A hand-pushed camera cart has a sprung wheel on each side. This part hangs the lower suspension arm from the cart's deck.

Datum: the arm's pivot axis, which runs fore and aft.
- The deck is 15 mm thick. Its underside is 6 mm below the axis. A notch in its edge, 128 mm long, ends 17 mm inboard of the axis.
- The arm turns on two steel sleeves. Each is clamped by an M8 screw, at 18 N m, against faces of this part that look outward and lie 73.6 mm apart.
- The arm swings from 3° below level to 23° above. Its cross bar comes within 17 mm of the axis. Its two legs lie 40 to 50 mm fore and aft of its middle, and end in a 10 mm radius about the axis.
- Worst load: 2.2 kN outward and 0.6 kN down, at the axis.
- Nothing may hang more than 25 mm below the axis, for ground clearance.
- The arm's position must repeat after removal.
- Outdoor use. 300 a year.

The pivot lies inside the deck's thickness, so the part is a foot under the deck with two lugs that rise into the notch. At 300 a year I mill it from 6061-T6: foot and lugs from above, then the lugs' rounds and pivot holes.

The lugs are 19 mm thick, so an M8 screw has ample thread. Their 11 mm radius leaves 6 mm to the arm's cross bar. The foot is 14 mm thick and ends 20 mm below the axis.

Four M6 threads lie 38 mm inboard of the axis. The load pries the foot about its inner edge, 17 mm further in: (0.6 × 55 + 2.2 × 6) / 17 = 2.7 kN, or 0.7 kN a screw. Two 6 mm dowel holes, 76 mm apart, take the outward pull and bring the axis back to the same place.

The part in CadQuery (millimetres):

```python
"""Pivot block. Hangs under the deck; its two lugs rise into the notch. Origin on the lower arm's pivot."""

import math
import cadquery as cq

SIDES = (1, -1)  # the two lugs, one toward each end of the pivot axis
DOWEL_D, DOWEL_L = 6, 16  # ISO 2338 m6 in H7; they locate the block on the deck, and so the arm
LEAD = 0.5  # usual lead-in of a seat or thread
DECK_T = 15
CLEARANCE, SAG = 178, 6  # under the deck with a 60 kg operator; empty it stands SAG higher, and with 200 kg 17 lower
DECK_Z = CLEARANCE + SAG + DECK_T

LOWER_PIVOT = (190, DECK_Z - 9)
ARM_HALF = 50
LEG_T = 10
ARM_CORNER = 4.5
BUSH_FLANGE = 1
END_PLAY = 0.2
JOURNAL_FLANGE = 2
HOST_HALF = ARM_HALF - LEG_T - BUSH_FLANGE - END_PLAY - JOURNAL_FLANGE
LUG_T = 19
BLOCK_R, BLOCK_L, BLOCK_T, BLOCK_HALF = 11, 55, 14, 54
BLOCK_SCREW_X, BLOCK_SCREWS, BLOCK_DOWEL_X, BLOCK_DOWELS = 152, (-46.5, -29.5, 29.5, 46.5), 165, (-38, 38)


def tangent(point, centre, radius, side):
    """Where a line from the point touches the circle."""
    u, v = point[0] - centre[0], point[1] - centre[1]
    angle = math.atan2(v, u) + side * math.acos(radius / math.hypot(u, v))
    return centre[0] + radius * math.cos(angle), centre[1] + radius * math.sin(angle)


BLOCK_TOP = DECK_Z - DECK_T - LOWER_PIVOT[1]

bottom, inner = BLOCK_TOP - BLOCK_T, HOST_HALF - LUG_T
chin = (-BLOCK_R + 6, bottom)
half = [(-BLOCK_L, -BLOCK_HALF), (-BLOCK_R, -BLOCK_HALF), (-BLOCK_R, -HOST_HALF), (BLOCK_R, -HOST_HALF), (BLOCK_R, -inner), (-BLOCK_R, -inner)]

plan = (
    cq.Workplane("XY", origin=(0, 0, bottom))
    .polyline(half + [(x, -y) for x, y in half[::-1]])
    .close()
    .extrude(-2 * bottom)
    .edges("|Z")
    .filter(lambda e: abs(e.Center().x + BLOCK_R) < 0.01 and abs(e.Center().y) < BLOCK_HALF - 1)
    .fillet(ARM_CORNER)
)

part = (
    cq.Workplane("XZ")
    .polyline([(-BLOCK_L, bottom), chin, tangent(chin, (0, 0), BLOCK_R, 1), (0, 0), (-BLOCK_R, 0), (-BLOCK_R, BLOCK_TOP), (-BLOCK_L, BLOCK_TOP)])
    .close()
    .extrude(BLOCK_HALF, both=True)
    .union(cq.Workplane("XZ").circle(BLOCK_R).extrude(BLOCK_HALF, both=True))
    .intersect(plan)
)
for low, high in ((-BLOCK_HALF, -HOST_HALF), (-inner, inner), (HOST_HALF, BLOCK_HALF)):
    part = part.cut(
        cq.Workplane("XY", origin=(0, (low + high) / 2, BLOCK_TOP))
        .rect(2 * BLOCK_R, high - low)
        .extrude(BLOCK_R - BLOCK_TOP)
    )

top = cq.Workplane("XY", origin=(0, 0, BLOCK_TOP))
screws = [(BLOCK_SCREW_X - LOWER_PIVOT[0], y) for y in BLOCK_SCREWS]
dowels = [(BLOCK_DOWEL_X - LOWER_PIVOT[0], y) for y in BLOCK_DOWELS]
part = part.copyWorkplane(top).pushPoints(screws).cskHole(6, 6 + 2 * LEAD, 90, depth=BLOCK_T)
# a blind reamed hole runs on at its core size
part = part.copyWorkplane(top).pushPoints(dowels).cskHole(DOWEL_D, DOWEL_D + 2 * 0.3, 90, depth=DOWEL_L / 2)
part = part.copyWorkplane(top).pushPoints(dowels).hole(DOWEL_D - 0.2, depth=DOWEL_L / 2 + 1)
for side in SIDES:
    lug = cq.Workplane(cq.Plane((0, side * HOST_HALF, 0), (1, 0, 0), (0, side, 0)))
    part = part.copyWorkplane(lug).pushPoints([(0, 0)]).cskHole(8, 8 + 2 * 0.3, 90, depth=LUG_T)

result = part
```
